- Job: anchor for one tension hook on the side of a wooden drum.
- Datum: the outer face of a steel washer (14 mm outside, 6.4 mm bore) let into the drum's wall. Distances run outward along the anchor's axis.
- Behind the datum: a 6.5 mm hole, 5.4 mm deep. An M4 screw comes through its floor from inside the drum, and its tip reaches 1.1 mm past the datum.
- The hook, with an M4 thread, crosses the anchor's axis at right angles, 7.3 mm out. It must slide freely.
- The hook's nut has a bearing face 5.95 mm across, and presses on the anchor with 200 N along the hook.
- Room outward: 20 mm.
- Visible, touched by hands, in damp air.
- 8,000 a year, ten to a drum.

The nut needs a flat to bear on, and hexagon bar has one already. I turn the shoe from 8 mm free-cutting brass bar, C360, and nickel-plate it; the only cross operation is the hook's hole.

That hole is 4.3 mm, 0.15 mm clear of the thread all round, and runs from flat to flat. The shoe ends 11.5 mm out, which leaves 2 mm of metal beyond the hole.

At the inner end a round foot, 7.8 mm across, sits on the washer. It is smaller than the bar, so it turns with little waste. A 6.3 mm spigot, 5 mm long, enters the wall and stops 0.4 mm short of the hole's floor, so the foot always seats first.

The M4 thread runs through the spigot into the foot and holds the screw over about 6 mm. The drill's point stops 0.7 mm short of the hook's hole. Bending at the foot is 200 x 7.3 / 43 = 34 MPa, light for brass.

The part in CadQuery (millimetres):

```python
"""Shoe. z = 0 bears on the washer in the rim."""

from math import sqrt
import cadquery as cq

RIM_R = 76
HOOP_R = 81
HOOK_D = 3.55
HOOK_R = HOOP_R + 0.1 + HOOK_D / 2
SHOE_AF = 8
SHOE_L = 11.5
SHOE_HOLE = 4.3
SHOE_FOOT_D, SHOE_FOOT_L = 7.8, 2.5
WASHER_T = 1.6
SEAT_DEPTH = 2
SHOE_R = RIM_R - SEAT_DEPTH + WASHER_T
SPIGOT_D, SPIGOT_L, SHOE_TAP, SHOE_DRILL = 6.3, 5, 7.3, 8.4
HEX_BREAK, END_BREAK = 0.2, 0.3


def turned(*points):
    """A half section (radius, z), revolved about z."""
    return cq.Workplane("XZ").polyline(points).close().revolve(360, (0, 0, 0), (0, 1, 0))


def drilled(d, depth):
    """A blind hole down from z = 0, with the drill's point."""
    return turned((0, 0), (d / 2, 0), (d / 2, -depth), (0, -depth - 0.3 * d))


def hexagon(af, length, ends):
    """Hexagon bar from z = 0 up, flats toward y, with the corners turned off at the ends named (0 lower, 1 upper)."""
    corner = af / sqrt(3) + 0.1
    low, high = (corner - af / 2 + HEX_BREAK if end in ends else 0 for end in (0, 1))
    edge = dict.fromkeys([(corner - low, 0), (corner, low), (corner, length - high), (corner - high, length)])
    bar = cq.Workplane("XY").polygon(6, 2 * af / sqrt(3)).extrude(length)
    return bar.intersect(turned((0, 0), *edge, (0, length)))


spigot = (
    cq.Workplane("XY")
    .circle(SPIGOT_D / 2)
    .extrude(-SPIGOT_L)
    .faces("<Z")
    .edges()
    .chamfer(END_BREAK)
)
foot = cq.Workplane("XY").circle(SHOE_FOOT_D / 2).extrude(SHOE_FOOT_L + HEX_BREAK)
tap = cq.Workplane("XY", origin=(0, 0, -SPIGOT_L)).circle(4 / 2).extrude(SHOE_TAP)  # M4
drill = drilled(3.3, SHOE_DRILL).rotate((0, 0, 0), (0, 1, 0), 180).translate((0, 0, -SPIGOT_L))
cross_hole = (
    cq.Workplane("XZ", origin=(0, 0, HOOK_R - SHOE_R))
    .circle(SHOE_HOLE / 2)
    .extrude(SHOE_AF, both=True)
)

shoe = (
    hexagon(SHOE_AF, SHOE_L - SHOE_FOOT_L, [0, 1])
    .translate((0, 0, SHOE_FOOT_L))
    .union(foot)
    .union(spigot)
    .cut(tap)
    .cut(drill)
    .cut(cross_hole)
)

result = shoe
```
